Housing between lower arm and forearm of a welding robot. Datum: elbow axis; x left, y rearward, z up.

- Elbow reducer: seat x = −24, body 114 mm, reaching 26 mm in, O-ring; twelve M6 on 130 mm. Peak 610 N m. Behind it a shaft seal, 52 × 7 mm, and a grease outlet, M8 × 1.
- Elbow motor: seat x = 30, 95 mm pilot, four M8 on 130 mm, turned 14° with its rear side up. Its guard: two M5 at x = 30, (y, z) = (−69, 3) and (−59, −35).
- Roll reducer: axis along y at z = 220, seat y = −72 facing forward, body 115 × 32.5 mm, flange 147 mm; twelve M5 on 132 mm.
- Roll motor: 60 mm square, axis 64 mm left of the roll axis, y = −9 to 117. Its plate stands on four M5 posts from y = −48, at x = ±33, 57 mm above and below the roll axis. A bolted cover starts at y = 100.
- Wrist cables loop below the roll axis.
- Feeder, 10 kg: three M8 at x = 30, y = 83, z = 0, 24, 48.
- Cable fitting M36 × 2 at (−86, 26, 220).
- Stops: just past 90° up and 83° down, against the lower arm's 44 mm buffer, 96 mm from the axis and 20° ahead of its middle.
- IP54, light; 400 yearly.

Two drives at right angles, a cable loop and a feeder mount call for one hollow, stiff body. I sand-cast it in A356-T6 with a single core and machine it from five sides.

A barrel lies round the roll axis on a neck that rises from the elbow axis. Its walls are 6 mm. On the left it bulges out to x = 113, because the roll motor's side reaches 64 + 30 = 94. The core runs down into the neck, which gives the wrist cables their room.

The roll reducer is bolted to a bulkhead 24 mm thick, deep enough for its M5 threads. The barrel is open at y = 100, with five screw bosses for the cover, so motor and belt go in from behind.

The stops are two buttresses that grow out of the neck and are hollowed round the reducer's flange. Ribs stiffen neck and barrel on the motor's side. A flat ear beside the neck carries the feeder's screws. The O-ring enters its bore over a 3 mm ramp.

The model, in FreeCAD:

```python
"""Elbow. J3 is the elbow axis, J4 the roll axis."""

import math

import FreeCAD as App
import Part
from FreeCAD import Vector

DRILL_POINT, JIG_POINT = 140, 118
FLAT_CORNER = 10
LEAD_IN = 0.5
FIT = (LEAD_IN, LEAD_IN)
RAMP = (1.1, 3)
PITCH = {3: 0.5, 4: 0.7, 5: 0.8, 6: 1.0, 8: 1.25, 10: 1.5, 12: 1.75, 16: 2.0}
X, Y, Z = Vector(1, 0, 0), Vector(0, 1, 0), Vector(0, 0, 1)


class Holes:
    """A row of equal holes: tapped, or reamed to d."""

    def __init__(self, spots, way, depth, tap=0, pitch=0, d=0, point=DRILL_POINT):
        self.spots, self.way, self.depth = spots, way, depth
        self.tap, self.pitch, self.d, self.point = tap, pitch, d, point


def frame(origin, z_dir, x_dir, turn=0):
    """A unit's place in its link, turned about its own axis."""
    place = App.Placement(Vector(origin), App.Rotation(x_dir, z_dir.cross(x_dir), z_dir, "ZXY"))
    return place * App.Placement(Vector(0, 0, 0), App.Rotation(Vector(0, 0, 1), turn))


def polar(radius, angle):
    return radius * math.cos(math.radians(angle)), radius * math.sin(math.radians(angle))


def ring(plane, z, pcd, count, start=0):
    """Evenly spaced places on a bolt circle."""
    return [plane.multVec(Vector(*polar(pcd / 2, start + 360 * k / count), z)) for k in range(count)]


def zero_hole(at, way):
    """One of a pair across a joint. With the joint at zero the two are parallel and take the pins of the mastering gauge."""
    return Holes([Vector(at)], way, 6, d=4, point=JIG_POINT)


def rectangle(y0, y1, z0, z1, r):
    """The corners (y, z, r) of a rounded rectangle."""
    return [(y0, z0, r), (y1, z0, r), (y1, z1, r), (y0, z1, r)]


ELBOW_RISE = 220
RANGE_J3 = (-90, 83)
MAIN_SERVO_PILOT, MAIN_SERVO_PCD = 95, 130  # the elbow motor has this pilot and bolt circle, but is shorter: 1.2 kW, 3.8 N m
J3_CYCLOID_BODY, J3_CYCLOID_FLANGE_TO, J3_CYCLOID_PCD, J3_CYCLOID_SCREWS = 114, 34, 130, 12
WAVE_32_OD, WAVE_32_PCD, WAVE_32_BODY = 147, 132, 115
WAVE_SCREWS = 12
WAVE_START = 15
INPUT_SEAL = (35, 52, 7)
SHEET = 3
GREASE_PLUG = 8
PLUG_PITCH = 1
HARNESS_THREAD, HARNESS_PITCH = 36, 2
STOCK, DRAFT, END_STOCK, END_DRAFT = 3, 2, 5, 1.1
MOTOR_FACE = 30
J3_FACE = -58
REDUCER_FACE = J3_FACE + J3_CYCLOID_FLANGE_TO
J3_STOP_ANGLE = 20
J3_STOP_MARGIN = 14
ELBOW_FRONT, J4_SEAT, ELBOW_BULKHEAD, ELBOW_REAR, ELBOW_WALL = -88, -72, -48, 100, 6
BARREL_ROWS = [(y, ELBOW_RISE + low, ELBOW_RISE + high, right, left, n, 0) for y, low, high, right, left, n in [
    (ELBOW_FRONT - END_STOCK - 1, -80, 80, -80, 80, 2), (-58, -82, 82, -82, 84, 2), (-38, -83, 83, -82, 98, 2.15), (-16, -83, 85, -82, 112, 2.4),
    (45, -83, 88, -82, 113, 2.4), (ELBOW_REAR + END_STOCK + 1, -83, 88, -82, 113, 2.4)]]
ELBOW_NECK = [(-78, -78, 78, -21, 27, 6, 0), (15, -77, 77, -21, 27, 6, 0), (70, -72, 70, -26, 29, 5, 0), (125, -76, 68, -48, 54, 4, 0), (190, -86, 70, -60, 64, 4, 0)]
NECK_ROOM = [(84, -60, 58, -20, 24, 4, 0), (125, -66, 50, -40, 46, 4, 0), (185, -72, 40, -50, 52, 4, 0)]
ELBOW_RIBS = [((24, -34, 84), (50, -32, 146), 30), ((71, -75, 197), (100, -14, 190), 20)]  # up the neck and along the barrel: from, to and diameter
J3_HUB_R, EAR = 76, (50, 97, -14, 62)  # the ear for the feeder bracket: y and z from, to
J3_LUG, J3_LUG_SIDE = [(62, 0, 0), (100, 0, 3), (93, 62, 16), (74, 72, 4), (44, 43, 0)], -56  # a buttress that grows out of the neck. From its face: radius, and height over the face
J3_UNIT = frame((J3_FACE, 0, 0), X, Y)
GUARD_TILT = 14
J3_MOTOR = frame((MOTOR_FACE, 0, 0), X, Y, GUARD_TILT)
GUARD_AT = frame(J3_MOTOR.multVec(Vector(-78, 62, SHEET)), -X, -J3_MOTOR.Rotation.multVec(Y))
J4_UNIT = frame((0, J4_SEAT, ELBOW_RISE), -Y, X)
J4_POSTS = [polar(WAVE_32_PCD / 2, a) for a in (60, 120, 240, 300)]
BULKHEAD_FACED = 146
COVER_BOSSES = [(0, 79), (-74, 0), (0, -74), (84, 50), (83, -47)]  # x, and z from the J4 line
CONDUIT_AT = Vector(-86, 26, ELBOW_RISE)
# seats: place, way, and steps of diameter, depth and lead-in
ELBOW_RIGHT = ((REDUCER_FACE, 0, 0), -X, [(2 * J3_HUB_R + 6, 0), (J3_CYCLOID_BODY, 28, RAMP), (INPUT_SEAL[1], 28 + INPUT_SEAL[2], FIT)])
ELBOW_EAR = rectangle(EAR[0] - 4, EAR[1] + 4, EAR[2] - 4, EAR[3] + 4, FLAT_CORNER)
ELBOW_LEFT = (J3_MOTOR.Base, X, [(2 * J3_HUB_R + 6, 0), (MAIN_SERVO_PILOT, 7, FIT), (42, 20)])
ELBOW_MOUTH = ((0, ELBOW_FRONT, ELBOW_RISE), -Y, [(172, 0), (WAVE_32_OD + 2, J4_SEAT - ELBOW_FRONT), (WAVE_32_BODY, ELBOW_BULKHEAD - ELBOW_FRONT + 5, FIT)])
ELBOW_BACK = ((14, ELBOW_REAR, ELBOW_RISE), Y, [(220, 0)])
ELBOW_CONDUIT = (CONDUIT_AT, -X, [(60, 0), (HARNESS_THREAD - HARNESS_PITCH, 20)])
J3_CASE_HOLES = Holes(ring(J3_UNIT, J3_CYCLOID_FLANGE_TO, J3_CYCLOID_PCD, J3_CYCLOID_SCREWS, 15), -X, depth=16, tap=6)
J3_MOTOR_HOLES = Holes(ring(J3_MOTOR, 0, MAIN_SERVO_PCD, 4, 45), X, depth=16, tap=8)
GUARD_HOLES = Holes([GUARD_AT.multVec(Vector(x, -12, SHEET)) for x in (42, 82)], X, depth=12, tap=5)
J3_OUTLET = Holes([Vector(5, 0, ELBOW_NECK[0][0])], -Z, depth=23, tap=GREASE_PLUG, pitch=PLUG_PITCH)
FEEDER_BRACKET_HOLES = Holes([Vector(MOTOR_FACE, 83, z) for z in (0, 24, 48)], X, depth=18, tap=8)
J4_CASE_HOLES = Holes(ring(J4_UNIT, 0, WAVE_32_PCD, WAVE_SCREWS, WAVE_START), -Y, depth=11, tap=5)
J4_POST_HOLES = Holes([J4_UNIT.multVec(Vector(*p, 0)) for p in J4_POSTS], -Y, depth=ELBOW_BULKHEAD - J4_SEAT + 2, tap=5)
ELBOW_COVER_HOLES = Holes([Vector(x, ELBOW_REAR, ELBOW_RISE + z) for x, z in COVER_BOSSES], Y, depth=11, tap=4)
CONDUIT_HOLE = Holes([CONDUIT_AT], -X, depth=16, tap=HARNESS_THREAD, pitch=HARNESS_PITCH)
ELBOW_ZEROS = zero_hole((0, 75.5, -24), Y), zero_hole((83.5, J4_SEAT + 6, ELBOW_RISE), X)
BOSS_R = 6
BOSS_LENGTH = 24


def spline(points, start, end):
    """A smooth cubic through the points, with a knot at each, one apart, and these tangents at its ends."""
    spans = len(points) - 1
    first, last = points[0] + start * (1 / 3), points[-1] - end * (1 / 3)
    poles = [p * 6 for p in points[1:-1]]
    poles[0] = poles[0] - first * 1.5
    poles[-1] = poles[-1] - last * 1.5
    weights = [3.5] + [4.0] * (spans - 3) + [3.5]
    for k in range(1, spans - 1):
        poles[k] = poles[k] - poles[k - 1] * (1 / weights[k - 1])
        weights[k] -= 1 / weights[k - 1]
    poles[-1] = poles[-1] * (1 / weights[-1])
    for k in reversed(range(spans - 2)):
        poles[k] = (poles[k] - poles[k + 1]) * (1 / weights[k])
    curve = Part.BSplineCurve()
    curve.buildFromPolesMultsKnots([points[0], first, *poles, last, points[-1]], [4] + [1] * (spans - 1) + [4], [float(k) for k in range(spans + 1)], False, 3)
    return curve.toShape()


def section(x, y0, y1, z0, z1, n, mid, slope):
    """The outline across X at x: y0 to y1 wide at height mid, z0 to z1 high. n: 2 an ellipse, 6 nearly square. Both halves lean in by slope, the draft."""
    y, half, edges = (y0 + y1) / 2, (y1 - y0) / 2, []
    for high in (z1 - mid, z0 - mid):
        lean = min(slope * abs(high), 0.6 * half)
        turns = [k * math.pi / 400 for k in range(401)]
        rise = [abs(math.sin(t)) ** (2 / n) if 0 < k < 400 else 0 for k, t in enumerate(turns)]
        fine = [Vector(x, y + (half - lean * r) * math.copysign(abs(math.cos(t)) ** (2 / n), math.cos(t)), mid + high * r) for t, r in zip(turns, rise)]
        run = [0]
        for a, b in zip(fine, fine[1:]):
            run.append(run[-1] + (b - a).Length)
        points, i = [fine[0]], 0
        for k in range(1, 12):
            s = run[-1] * k / 12
            while run[i + 1] <= s:
                i += 1
            points.append(fine[i] + (fine[i + 1] - fine[i]) * ((s - run[i]) / (run[i + 1] - run[i])))
        points.append(fine[-1])
        start, end = [Vector(0, -lean, way * high).normalize() * (run[-1] / 12) for way in (1, -1)]
        edges.append(spline(points, start, end))
    return Part.Wire(edges)


def rounded(s, depth, how):
    """Rows that close the end s over depth: a barrel about "z", or "flat" with an edge of that radius."""
    x, y0, y1, z0, z1, n, mid = s
    y, out = (y0 + y1) / 2, []
    for f in (0.12, 0.2, 0.3, 0.4, 0.5, 0.6, 0.7, 0.8, 0.87, 0.93, 0.97, 0.99, 1):
        fy, fz = {"z": (f, 1 - (1 - f) ** 4 * 1.3), "flat": (1, 1)}[how]
        edge = depth * (1 - f) * (how == "flat")
        out.append((x + depth * (1 - math.sqrt(1 - f * f)), y + (y0 - y) * fy + edge, y + (y1 - y) * fy - edge, mid + (z0 - mid) * fz + edge, mid + (z1 - mid) * fz - edge, n, mid))
    return out


def even(rows):
    """Rows at even steps, on curves that pass through the given ones and never overshoot them."""
    steps = [math.hypot(b[0] - a[0], max(abs(v - u) for u, v in zip(a[1:5], b[1:5]))) for a, b in zip(rows, rows[1:])]
    rates = [[(v - u) / h for u, v in zip(a, b)] for a, b, h in zip(rows, rows[1:], steps)]
    slopes = [rates[0], *([2 * p * q / (p + q) if p * q > 0 else 0 for p, q in zip(a, b)] for a, b in zip(rates, rates[1:])), rates[-1]]
    out, count = [], min(max(round(sum(steps) / 15), 20), 40)
    for i in range(count):
        s, k = i * sum(steps) / (count - 1), 0
        while k < len(steps) - 1 and s > steps[k]:
            s, k = s - steps[k], k + 1
        t, h = s / steps[k], steps[k]
        out.append([(1 + 2 * t) * (1 - t) ** 2 * a + t * (1 - t) ** 2 * h * p + t * t * (3 - 2 * t) * b + t * t * (t - 1) * h * q for a, b, p, q in zip(rows[k], rows[k + 1], slopes[k], slopes[k + 1])])
    return out


def laid(rows, wall, start, past):
    """The rows, drawn in by the wall and run out past the ends, or with their start closed."""
    if wall:
        def slope(k, i):
            a, b = rows[max(k - 1, 0)], rows[min(k + 1, len(rows) - 1)]
            return (b[i] - a[i]) / (b[0] - a[0])
        inner = [(r[0], *(r[i] + wall * math.hypot(1, slope(k, i)) * (1 if i % 2 else -1) for i in range(1, 5)), *r[5:]) for k, r in enumerate(rows)]
        return even([(inner[0][0] - past, *inner[0][1:]), *inner[1:-1], (inner[-1][0] + past, *inner[-1][1:])])
    if start:
        return even(rounded(rows[0], *start) + rows[1:])
    return even(rows)


def body(rows, at, wall=0.0, start=None, past=1.0):
    """A smooth solid along X through rows (x, y0, y1, z0, z1, n, mid), parted at mid. With wall: the room inside."""
    rows = laid(rows, wall, start, past)
    near = [(rows[max(k - 1, 0)], rows[min(k + 1, len(rows) - 1)]) for k in range(len(rows))]
    steep = [min(math.hypot(1, max(abs(b[1] - a[1]), abs(b[2] - a[2])) / (b[0] - a[0])), 4) for a, b in near]
    wires = [section(*r, math.tan(math.radians(DRAFT)) * s).transformed(at.toMatrix()) for r, s in zip(rows, steep)]
    return Part.makeLoft(wires, True, False, False, 8)


ALONG_Y = frame((0, 0, 0), X, Y)  # rows run along y, are as wide as z, and part across x
ALONG_Z = frame((0, 0, 0), X, Z)  # rows run along z, are as wide as -y, and part across x


def turn(points, plane):
    """A round piece about the plane's z axis, from its half section (radius, height)."""
    corners = [Vector(r, 0, z) for r, z in points]
    face = Part.Face(Part.makePolygon(corners + corners[:1]))
    return face.revolve(Vector(0, 0, 0), Z, 360).transformed(plane.toMatrix())


def looking(at, way):
    return frame(at, way, Vector(way.z, 0, way.x + way.y))


def boss(at, way, d, height, edge, seam=Z):
    """A cast boss that ends at a place, d across there and wider at its root. Its round face closes on the side of seam."""
    root = d / 2 + height * math.tan(math.radians(DRAFT))
    return turn([(0, -height), (root, -height), (d / 2, -edge), (d / 2 - edge, 0), (0, 0)], frame(at, way, seam))


def slot(r, z):
    """The outline of a slot at height z, with its round ends about x = 0 and x = 16."""
    return Part.Wire([
        Part.makeLine(Vector(0, -r, z), Vector(16, -r, z)),
        Part.Arc(Vector(16, -r, z), Vector(16 + r, 0, z), Vector(16, r, z)).toShape(),
        Part.makeLine(Vector(16, r, z), Vector(0, r, z)),
        Part.Arc(Vector(0, r, z), Vector(-r, 0, z), Vector(0, -r, z)).toShape(),
    ])


def rib(at, way, to_wall, height):
    """A screw boss that ends at a place and runs out sideways into the wall."""
    root = BOSS_R + height * math.tan(math.radians(END_DRAFT))
    lug = Part.makeLoft([slot(root, 0), slot(BOSS_R, height)], True, True)
    return lug.transformed(frame(at - way * height, way, to_wall).toMatrix())


def bead(start, end, d):
    """A round rib with domed ends, whose axis lies inside the wall."""
    run = Vector(end) - Vector(start)
    r, long = d / 2, run.Length
    c = r * math.sqrt(0.5)
    profile = Part.Wire([
        Part.Arc(Vector(0, 0, -r), Vector(c, 0, -c), Vector(r, 0, 0)).toShape(),
        Part.makeLine(Vector(r, 0, 0), Vector(r, 0, long)),
        Part.Arc(Vector(r, 0, long), Vector(c, 0, long + c), Vector(0, 0, long + r)).toShape(),
        Part.makeLine(Vector(0, 0, long + r), Vector(0, 0, -r)),
    ])
    ridge = Part.Face(profile).revolve(Vector(0, 0, 0), Z, 360)
    return ridge.transformed(frame(start, run, -X).toMatrix())


def outline(points, x, inset=0.0):
    """A convex outline across X at x, drawn in by inset; each corner (y, z, r) has its own radius."""
    spots = [Vector(x, y, z) for y, z, _ in points]
    corners = []
    for k, p in enumerate(spots):
        back = (spots[k - 1] - p).normalize()
        on = (spots[(k + 1) % len(spots)] - p).normalize()
        inward = (back + on).normalize()
        sine = math.sqrt((1 - back.dot(on)) / 2)
        r = max(points[k][2] - inset, 0)
        reach = r * math.sqrt(1 - sine * sine) / sine
        tip = p + inward * (inset / sine)
        corners.append((tip + back * reach, tip + inward * (r / sine - r), tip + on * reach, r))
    edges = []
    for k, (a, b, c, r) in enumerate(corners):
        edges.append(Part.makeLine(corners[k - 1][2], a))
        if r:
            edges.append(Part.Arc(a, b, c).toShape())
    return Part.Wire(edges)


def drafted(points, left, right, edge=0.0):
    """An outline in the parting x = 0, drawn out to both sides with draft and a rounded edge."""
    sides = [Part.makeLoft([outline(points, 0), outline(points, x, abs(x) * math.tan(math.radians(DRAFT)))], True, True) for x in (left, right)]
    prism = sides[0].fuse(sides[1]).removeSplitter()
    if edge:
        ends = [e for e in prism.Edges if min(abs(e.CenterOfMass.x - left), abs(e.CenterOfMass.x - right)) < 1e-3]
        prism = prism.makeFillet(edge, ends)
    return prism


def draft_end(at, way, width):
    """An end that stands across the parting falls away from it on both sides."""
    fall = 250 * math.tan(math.radians(END_DRAFT))
    low = Vector(at) - Z * (width / 2)
    wedge = [low + way * u + X * v for u, v in [(0, 0), (-fall, -250), (20, -250), (20, 250), (-fall, 250), (0, 0)]]
    return Part.Face(Part.makePolygon(wedge)).extrude(Z * width)


def machine_seats(part, *seats, clear=12):
    cutters = []
    for at, way, steps in seats:
        points, above = [(0, clear)], clear
        for d, depth, *fit in steps:
            wide, long = fit[0] if fit else (0, 0)
            points += [(d / 2 + wide, above), (d / 2, above - long), (d / 2, -depth)]
            above = -depth
        cutters.append(turn([*dict.fromkeys(points), (0, above)], looking(at, way)))
    return part.cut(cutters)


def drilled(holes):
    """The drill for a row of holes, and how deep its full diameter goes."""
    if holes.tap:
        pitch = holes.pitch or PITCH[holes.tap]
        return round(holes.tap - pitch + 0.01, 1), holes.depth + 2.5 * pitch
    return holes.d - 0.2, holes.depth + 0.6


def drill_holes(part, *rows):
    drills = []
    for holes in rows:
        d, deep = drilled(holes)
        size = (holes.tap or holes.d) / 2
        points = [(0, 0), (size, 0), (size, -holes.depth), (d / 2, -holes.depth), (d / 2, -deep), (0, -deep - d / 2 / math.tan(math.radians(holes.point / 2)))]
        drills += [turn(points, looking(spot, holes.way)) for spot in holes.spots]
    return part.cut(drills)


def j3_lug(limit, way):
    """It ends the elbow's swing, and is hollowed round the reducer's flange. Angles count forward from straight down."""
    c, s = polar(1, limit + J3_STOP_ANGLE + way * J3_STOP_MARGIN)
    side = [(-r * s - way * h * c, way * h * s - r * c, corner) for r, h, corner in J3_LUG]
    lug = drafted(side, 8, J3_LUG_SIDE)
    return lug.cut(boss((REDUCER_FACE - STOCK, 0, 0), X, 2 * J3_HUB_R + 7, 32, 3))


def elbow_pattern():
    pattern = body(BARREL_ROWS, ALONG_Y)
    pattern = pattern.cut(draft_end((0, ELBOW_FRONT - END_STOCK, ELBOW_RISE), -Y, 200))
    pattern = pattern.cut(draft_end((0, ELBOW_REAR + END_STOCK, ELBOW_RISE), Y, 200))
    pieces = [
        body(ELBOW_NECK, ALONG_Z, start=(78, "z")),
        boss((MOTOR_FACE + STOCK, 0, 0), X, 2 * J3_HUB_R - 2, 25, 1, seam=Y),
        boss((REDUCER_FACE - STOCK, 0, 0), -X, 2 * J3_HUB_R - 4, 20, 1, seam=Y),
        drafted(rectangle(*EAR, 12), MOTOR_FACE + 2.5, -8, 2),
        *[j3_lug(limit, way) for limit, way in zip(RANGE_J3, (-1, 1))],
        *[bead(*row) for row in ELBOW_RIBS],
        boss(CONDUIT_AT - X * 2, -X, 52, 12, 1),
    ]
    for piece in pieces:
        pattern = pattern.fuse(piece)
    pattern = pattern.removeSplitter()
    return pattern.cut(boss((-1, 0, 0), X, J3_CYCLOID_BODY - 2 * STOCK - 2, 30, 3))  # pocket for the J3 reducer


def elbow_core(print_length=35):
    core = body(BARREL_ROWS, ALONG_Y, ELBOW_WALL, past=print_length)
    # bulkhead for the J4 reducer
    core = core.cut(Part.makeBox(300, 200, 300, Vector(-150, ELBOW_BULKHEAD + STOCK - 200, ELBOW_RISE - 150)))
    core = core.fuse(body(NECK_ROOM, ALONG_Z, start=(8, "flat")))
    bore_end = ELBOW_BULKHEAD + 6
    core = core.fuse(Part.makeCylinder(WAVE_32_BODY / 2 - STOCK, bore_end - ELBOW_FRONT + print_length, Vector(0, bore_end, ELBOW_RISE), -Y))
    core = core.removeSplitter()
    return core.cut([rib(spot + Y * STOCK, Y, Vector(x, 0, z), BOSS_LENGTH) for spot, (x, z) in zip(ELBOW_COVER_HOLES.spots, COVER_BOSSES)])


elbow = elbow_pattern().cut(elbow_core())
elbow = elbow.cut(Part.Face(outline(ELBOW_EAR, MOTOR_FACE)).extrude(X * 10))
elbow = machine_seats(elbow, ELBOW_RIGHT, ELBOW_LEFT, ELBOW_MOUTH, ELBOW_BACK, ELBOW_CONDUIT)
elbow = elbow.cut(Part.makeCylinder(BULKHEAD_FACED / 2, 4, Vector(0, ELBOW_BULKHEAD, ELBOW_RISE), Y))
elbow = drill_holes(elbow, J3_CASE_HOLES, J3_MOTOR_HOLES, GUARD_HOLES, FEEDER_BRACKET_HOLES, J4_CASE_HOLES, J4_POST_HOLES, ELBOW_COVER_HOLES, CONDUIT_HOLE, J3_OUTLET, *ELBOW_ZEROS)

result = elbow.removeSplitter()
Part.show(result)
```
